Plastic tube, 6 mm outside, is pushed by hand into an air fitting and must seal at once, at 0.15 to 0.9 MPa, whenever it is refitted. The seal has a room 9 mm across and 2 mm long, measured from the shoulder at its inner, pressurised end. A plastic ring with a 6.2 mm bore closes the outer end; it is free to move 0.1 mm inward when the tube is released, and the seal must push it back. Air may leak neither along the tube nor round the outside. The fitting works indoors, in oil mist; 80,000 seals a year.

Two leak paths call for two sealing shapes in one nitrile pressing: a thick rim for the housing and a thin lip for the tube.

The rim is 9.2 mm across in a 9 mm room and 2.4 mm long in 2 mm. It is pinched by 0.4 mm, or 17%, and by 0.5 mm when the ring moves in, so it also acts as the spring that returns the ring.

The lip starts at the outer end at 6.4 mm, clear of the tube, and leans toward the pressure until it closes to 5.6 mm. It presses 0.2 mm onto the tube, and air behind it presses harder. A tube coming from outside slides down this funnel and doesn't catch the edge. At 0.35 mm the lip is thin, for a low insertion force; the 0.6 mm web behind it rests on the ring.

Rubber gives way but doesn't shrink, so the room sets how thick rim and web can be. Round the tube it has 70.7 mm³, and 67.2 mm³ with the ring moved in. A rim of 0.85 mm and a web of 0.95 mm would make 71.5 mm³ of rubber: the lip would have no space to bend into, the tube would go in hard, and the ring couldn't make its 0.1 mm without forcing rubber into the gaps along the tube. The rim is therefore 0.65 mm thick and the web 0.6 mm. The seal holds 59.7 mm³, which fills 84% of the room, and 89% with the ring moved in.

CAD program (FreeCAD, mm):

```python
"""Tube seal."""

import FreeCAD as App
import Part
from FreeCAD import Vector

FINE_EDGE = 0.2
TUBE_BORE = 6.2
TUBE_SEAL_D = 9
TUBE_SEAL_L = 2
TUBE_SEAL_GRIP, TUBE_SEAL_SQUEEZE, TUBE_RIM_T, TUBE_WEB_T = 0.1, 0.4, 0.65, 0.6  # rim and web leave the lip space to bend into
TUBE_LIP_D, TUBE_LIP_Z, TUBE_LIP_T = 5.6, 0.8, 0.35


def half_section(*corners):
    """A face in the XZ plane through corners given as (diameter, z)."""
    points = [Vector(d / 2, 0, z) for d, z in corners]
    return Part.Face(Part.makePolygon(points + points[:1]))


rim_d, length = TUBE_SEAL_D + 2 * TUBE_SEAL_GRIP, TUBE_SEAL_L + TUBE_SEAL_SQUEEZE
web_z, heel_d = length - TUBE_WEB_T, TUBE_BORE + FINE_EDGE
rim_bore_d = rim_d - 2 * TUBE_RIM_T
# The lip leans inward, so that the air presses it onto the tube
lean = (heel_d - TUBE_LIP_D) / (length - TUBE_LIP_Z)
lip_web_d = TUBE_LIP_D + 2 * TUBE_LIP_T + lean * (web_z - TUBE_LIP_Z)  # outside of the lip where it meets the web
section = half_section(
    (heel_d, length),
    (rim_d, length),
    (rim_d, 0),
    (rim_bore_d, 0),
    (rim_bore_d, web_z),
    (lip_web_d, web_z),
    (TUBE_LIP_D + 2 * TUBE_LIP_T, TUBE_LIP_Z),
    (TUBE_LIP_D, TUBE_LIP_Z),
)
seal = section.revolve(Vector(0, 0, 0), Vector(0, 0, 1), 360)

result = seal
Part.show(result)
```
